Behind a drone's fuselage comes a removable tail. You design its body, which carries the tailplane on two cross tubes. Datum: centreline, y aft from the wing's leading edge, z from the ground.

- The fuselage ends at y = 545 in a flange 3 mm thick, 86 wide, from z = 145 to 216. The flange has a 20.2 mm hole at (x, z) = (0, 188).
- Three M3 screws: at (±20, 203) they can only be driven from the fuselage side. At (0, 153) the thread is in the flange and only a driver from behind reaches it.
- Tubes of 6 and 8 mm cross at y = 706 and 764, z = 190.
- Servo leads with plugs of 10 × 7 mm go from the fuselage to both sides, between the tubes.
- Elevators start at x = ±32, from y = 775 aft.

The tail weighs about 0.8 kg. A landing loads it with 66 N, 205 mm behind the flange. Outdoor use; 60 a year.

The body is hollow, curved and crossed by tubes, leads and a screw channel. I sinter it in PA12 as one piece, which no simple mould would release, and paint it.

The landing gives 66 × 0.205 = 13.5 N m. Over the 50 mm between upper and lower screws that is 270 N, or 135 N in each upper screw, which threads into a metal insert. The 1.2 mm wall sees only about 2.4 MPa at the front.

The front face is 3 mm thick. A 20 mm pilot reaches into the flange's hole and takes the sideways load; its 16 mm bore passes the plugs. Pads 0.5 mm high at the screws set an even gap. The lower screw is reached along a 6.4 mm groove in the keel.

Solid material round both tubes gives them a long bonded seat. A slot of 30 × 8 mm between them lets the leads out. The body narrows to about 24 mm half width at the elevators and closes at y = 853.

The model, in FreeCAD:

```python
"""Tail cone."""

import math
import FreeCAD as App
import Part
from FreeCAD import Vector

BOND = 0.1
SEAM = 0.5
DRAFT = 1.5
M3_CLEAR = 3.4
PARTING, RING_Y = 178, 545
CONE = [(RING_Y + SEAM, 43, 145, 216, 2.8, 2.8, PARTING), (665, 34, 161, 210, 2.8, 2.8, 185), (770, 24, 171, 205, 2.6, 2.6, 188), (825, 17, 176, 202, 2.4, 2.4, 189),
        (843, 12, 180, 199, 2.3, 2.3, 189), (851, 7, 184, 195, 2.2, 2.2, 189), (853, 3, 187, 191, 2.2, 2.2, 189)]
TAIL_DISH_Y, TAIL_DISH = 678, (16, 46, 1.5)  # oval recess in the top: width, length, depth
TAIL_SCREWS, KEEL_SCREW = [(-20, 203), (20, 203)], (0, 153)  # the upper two are driven from the fuselage side, the third from behind along a groove in the keel
TAIL_BORE, TAIL_BORE_Z, TAIL_FLANGE, TAIL_BOSS, KEEL_GROOVE = 16, 188, 3, 4.2, 6.4
NACELLE_WALL = 1.2
TAIL_Z = 190
TAIL_SPARS = ((706, 6), (764, 8))
TAIL_LEADS_Y = 738
X, Y = Vector(1, 0, 0), Vector(0, 1, 0)


def even(rows, count):
    """Rows at even steps, on curves that pass through the given ones and never overshoot them."""
    steps = [math.hypot(b[0] - a[0], max(abs(v - u) for u, v in zip(a[1:4], b[1:4]))) for a, b in zip(rows, rows[1:])]
    rates = [[(v - u) / h for u, v in zip(a, b)] for a, b, h in zip(rows, rows[1:], steps)]
    slopes = [rates[0], *([2 * p * q / (p + q) if p * q > 0 else 0 for p, q in zip(a, b)] for a, b in zip(rates, rates[1:])), rates[-1]]
    out = []
    for i in range(count):
        s, k = i * sum(steps) / (count - 1), 0
        while k < len(steps) - 1 and s > steps[k]:
            s, k = s - steps[k], k + 1
        t, h = s / steps[k], steps[k]
        out.append([(1 + 2 * t) * (1 - t) ** 2 * a + t * (1 - t) ** 2 * h * p + t * t * (3 - 2 * t) * b + t * t * (t - 1) * h * q
                    for a, b, p, q in zip(rows[k], rows[k + 1], slopes[k], slopes[k + 1])])
    return out


def sunk(rows, wall):
    """The rows of the room inside a wall."""
    out = []
    for k, (y, half, z0, z1, above, below, mid) in enumerate(rows):
        a, b = rows[max(k - 1, 0)], rows[min(k + 1, len(rows) - 1)]
        leans = [math.atan2(way * (b[i] - a[i]), b[0] - a[0]) for i, way in ((1, 1), (2, -1), (3, 1))]
        back = math.sin(sum(leans) / 3)
        side, low, high = (wall * (1 - back * math.sin(t)) / math.cos(t) for t in leans)
        fuller = [-1 / math.log2((size * 0.5 ** (1 / power) - inset / math.sqrt(2)) / (size - inset))  # keeps the wall even round the shoulders
                  for power, size, inset in ((above, half + z1 - mid, side + high), (below, half + mid - z0, side + low))]
        out.append((y + wall * back, half - side, z0 + low, z1 - high, *fuller, mid))
    return out


def between(rows, at):
    """The row whose first number is at."""
    k = min(max(sum(r[0] <= at for r in rows), 1), len(rows) - 1)
    t = (at - rows[k - 1][0]) / (rows[k][0] - rows[k - 1][0])
    return [a + (b - a) * t for a, b in zip(rows[k - 1], rows[k])]


def spline(points, ways):
    """A smooth cubic through the points, one unit of parameter apart, with the given derivatives at its ends."""
    last = len(points) - 1
    shares, rests = [0.0], [ways[0]]
    for i in range(1, last):
        share = 1 / (4 - shares[-1])
        rests.append(((points[i + 1] - points[i - 1]) * 3 - rests[-1]) * share)
        shares.append(share)
    slopes = [ways[1]]
    for share, rest in zip(reversed(shares), reversed(rests)):
        slopes.append(rest - slopes[-1] * share)
    slopes = slopes[::-1]
    poles = [points[0], points[0] + slopes[0] * (1 / 3)]
    poles += [points[i] * 2 - points[i + 1] + (slopes[i] * 2 + slopes[i + 1]) * (1 / 3) for i in range(1, last)]
    poles += [points[-1] - slopes[-1] * (1 / 3), points[-1]]
    curve = Part.BSplineCurve()
    curve.buildFromPolesMultsKnots(poles, [4] + [1] * (last - 1) + [4], [float(k) for k in range(last + 1)], False, 3)
    return curve.toShape()


def oval(row):
    """A fuselage section; both halves lean in from the widest line by the draft."""
    y, half, z0, z1, above, below, mid = row
    edges, turns = [], [k * math.pi / 400 for k in range(401)]
    for high, power in ((z1 - mid, above), (z0 - mid, below)):
        lean = math.tan(math.radians(DRAFT)) * abs(high)
        rise = [math.sin(t) ** (2 / power) if 0 < k < 400 else 0 for k, t in enumerate(turns)]
        fine = [Vector((half - lean * r) * math.copysign(abs(math.cos(t)) ** (2 / power), math.cos(t)), y, mid + high * r) for t, r in zip(turns, rise)]
        run = [0]
        for a, b in zip(fine, fine[1:]):
            run.append(run[-1] + (b - a).Length)
        points = [fine[0]]
        for k in range(1, 16):
            s = run[-1] * k / 16
            i = sum(r <= s for r in run) - 1
            points.append(fine[i] + (fine[i + 1] - fine[i]) * ((s - run[i]) / (run[i + 1] - run[i])))
        points.append(fine[-1])
        ways = [Vector(-lean, 0, way * high).normalize() * (run[-1] / 16) for way in (1, -1)]
        edges.append(spline(points, ways))
    return Part.Wire(edges)


def hull(rows):
    return Part.makeLoft([oval(row) for row in rows], True, False, False, 8)


def cone(wall=0.0):
    return hull(sunk(even(CONE, 34), wall))


def dish(rows, middle, size, wall=0.0):
    """The body that leaves an oval recess in the top of a hull, or the wall round it."""
    width, length, deep = size
    radius = (width ** 2 / 4 + deep ** 2) / (2 * deep)
    ahead, behind = (Vector(0, y, between(rows, y)[3]) for y in (middle - length / 2, middle + length / 2))
    centre = (ahead + behind) * 0.5 + Vector(0, 0, radius - deep)
    axis = (behind - ahead).normalize()
    tip = axis * (radius * length / width + wall)
    arc = Part.Ellipse(centre + tip, centre + X * (radius + wall), centre).toShape(0, math.pi)
    chord = Part.LineSegment(centre - tip, centre + tip).toShape()
    return Part.Face(Part.Wire([arc, chord])).revolve(centre, axis, 360)


def keel_slot(width, y):
    """A groove from y back that is round about the keel screw and runs out through the underside."""
    x, z = KEEL_SCREW
    r = width / 2
    a, b, c, d = Vector(x - r, y, z - 20), Vector(x - r, y, z), Vector(x + r, y, z), Vector(x + r, y, z - 20)
    slot = Part.Wire([
        Part.LineSegment(a, b).toShape(),
        Part.Arc(b, Vector(x, y, z + r), c).toShape(),
        Part.LineSegment(c, d).toShape(),
        Part.LineSegment(d, a).toShape(),
    ])
    return Part.Face(slot).extrude(Y * 120)


def leads_slot(length, width):
    """The opening for the leads, through both sides."""
    r, reach = width / 2, (length - width) / 2
    y0, y1 = TAIL_LEADS_Y - reach, TAIL_LEADS_Y + reach
    a, b, c, d = (Vector(-50, y, z) for y, z in ((y0, TAIL_Z - r), (y1, TAIL_Z - r), (y1, TAIL_Z + r), (y0, TAIL_Z + r)))
    slot = Part.Wire([
        Part.LineSegment(a, b).toShape(),
        Part.Arc(b, Vector(-50, y1 + r, TAIL_Z), c).toShape(),
        Part.LineSegment(c, d).toShape(),
        Part.Arc(d, Vector(-50, y0 - r, TAIL_Z), a).toShape(),
    ])
    return Part.Face(slot).extrude(X * 100)


face = RING_Y + SEAM

room = cone(NACELLE_WALL)
room = room.cut(Part.makeBox(200, 2 * TAIL_FLANGE, 600, Vector(-100, face - TAIL_FLANGE, -300)))
for x, z in TAIL_SCREWS:
    room = room.cut(Part.makeCylinder(TAIL_BOSS, 9, Vector(x, face, z), Y))
room = room.cut(keel_slot(KEEL_GROOVE + 2 * NACELLE_WALL, RING_Y))
for y, d in TAIL_SPARS:
    room = room.cut(Part.makeCylinder(d / 2 + 1.4, 100, Vector(-50, y, TAIL_Z), X))
room = room.cut(dish(CONE, TAIL_DISH_Y, TAIL_DISH, NACELLE_WALL))

tail = cone()
tail = tail.cut(dish(CONE, TAIL_DISH_Y, TAIL_DISH))
tail = tail.cut(room)
tail = tail.cut(keel_slot(KEEL_GROOVE, RING_Y + SEAM + TAIL_FLANGE))
for x, z in (*TAIL_SCREWS, KEEL_SCREW):
    tail = tail.fuse(Part.makeCylinder(TAIL_BOSS, SEAM, Vector(x, RING_Y, z), Y))
tail = tail.cut(Part.makeCylinder(M3_CLEAR / 2, 3 * TAIL_FLANGE, Vector(KEEL_SCREW[0], face - 1.5 * TAIL_FLANGE, KEEL_SCREW[1]), Y))
tail = tail.fuse(Part.makeCylinder(TAIL_BORE / 2 + 2, SEAM + TAIL_FLANGE, Vector(0, face - SEAM - TAIL_FLANGE, TAIL_BORE_Z), Y))  # pilot
tail = tail.cut(Part.makeCylinder(TAIL_BORE / 2, 20, Vector(0, face - 10, TAIL_BORE_Z), Y))
for x, z in TAIL_SCREWS:
    tail = tail.cut(Part.makeCylinder(2, 8, Vector(x, RING_Y, z), Y))  # M3 heat-set inserts
for y, d in TAIL_SPARS:
    tail = tail.cut(Part.makeCylinder(d / 2 + BOND, 100, Vector(-50, y, TAIL_Z), X))
tail = tail.cut(leads_slot(30, 8))

result = tail.removeSplitter()
Part.show(result)
```
